- Carries the drive of a turning wafer stage on a port in a vacuum chamber's lid, and seals that port. The drive comes out with it for service.
- Datum: the sealing face; distances count outward from the chamber.
- Port: size CF40 to ISO 3669, 70 mm across, six M6 threads on a 58.7 mm circle, the first at 30°. It has a 48.3 mm recess and a 41.9 mm knife edge, its tip 0.65 mm deep. Two grooves in its face already lead helium to the copper gasket, which is 2 mm thick.
- The drive's closed stainless housing is 84 mm long. Its 18.9 mm shank runs from −41 to 12.7 mm, where a collar of 27.95 mm begins. Housing and flange must become one tight piece, with the shank in the port's middle.
- Loads: air pressure, and a drive of less than 1 kg.
- Bake at 150 °C, then 2e-10 mbar.
- Yearly number: five.

Two tight joints meet in this disc: copper toward the port, and a weld toward the drive's housing. For the first it has the port's own knife edge, 41.9 mm across in a 48.3 mm recess, and six 6.7 mm holes for M6 bolts. For the second it has a plain 19 mm bore. The shank passes with 0.05 mm all round, close enough to centre it for welding.

The thickness is 12.7 mm, so the housing's collar sits on the back while the shank reaches its full depth in the port. The air pushes with only 0.101 × π/4 × 41.9² = 140 N; the bolts' pull on the copper is the larger load.

It is turned from 304L, which welds to the housing and bakes clean. As a separate disc it needs 12.7 mm of 70 mm bar. Cut in one with the housing, it would need 84 mm, most of it turned to chips.

I leave out leak-test grooves, since the port's face has them.

The part in OpenSCAD (millimetres):

```openscad
// Stage drive flange.

$fn = 96;

// CF40
od = 70;
thick = 12.7;
bolts = 6;
bolt_circle = 58.7;
start = 30;
recess = 48.3;
knife = 41.9;

KNIFE_TIP = 0.65;
KNIFE_FLOOR = 1.2;
KNIFE_ANGLE = 20;
KNIFE_BACK = 0.3;
KNIFE_ROOT = 0.4;  // the cutter's radius at the foot of the recess's wall
CLEAR = 6.7;       // M6
neck = 19;
eps = 0.01;

// The rounded corner at the foot of the recess's wall, from the slope to the wall.
function knife_root(steps = 11) =
    let (
        foot = KNIFE_TIP + (recess - knife) / 2 * tan(KNIFE_ANGLE),
        x = recess / 2 - KNIFE_ROOT,
        z = foot - KNIFE_ROOT * (tan(KNIFE_ANGLE) + 1 / cos(KNIFE_ANGLE))
    )
    [for (k = [0 : steps])
        let (a = (90 + KNIFE_ANGLE) * (1 - k / steps))
        [x + KNIFE_ROOT * cos(a), z + KNIFE_ROOT * sin(a)]];

// The sealing face's corners, from the bore out to the flange's rim.
function knife_edge(hole) = concat(
    [
        [hole / 2, KNIFE_FLOOR],
        [knife / 2 - KNIFE_BACK, KNIFE_FLOOR],
        [knife / 2, KNIFE_TIP]
    ],
    knife_root(),
    [
        [recess / 2, 0],
        [od / 2 - 0.5, 0],
        [od / 2, 0.5]
    ]
);

// A flange whose face lies on z = 0 and looks to -z.
module flange(hole) {
    back = [
        [od / 2, thick - 0.5],
        [od / 2 - 0.5, thick],
        [hole / 2, thick]
    ];
    difference() {
        rotate_extrude()
            polygon(concat(knife_edge(hole), back));
        for (k = [0 : bolts - 1])
            rotate([0, 0, start + 360 * k / bolts])
                translate([bolt_circle / 2, 0, -eps])
                    cylinder(d = CLEAR, h = thick + 2 * eps);
    }
}

flange(neck);
```
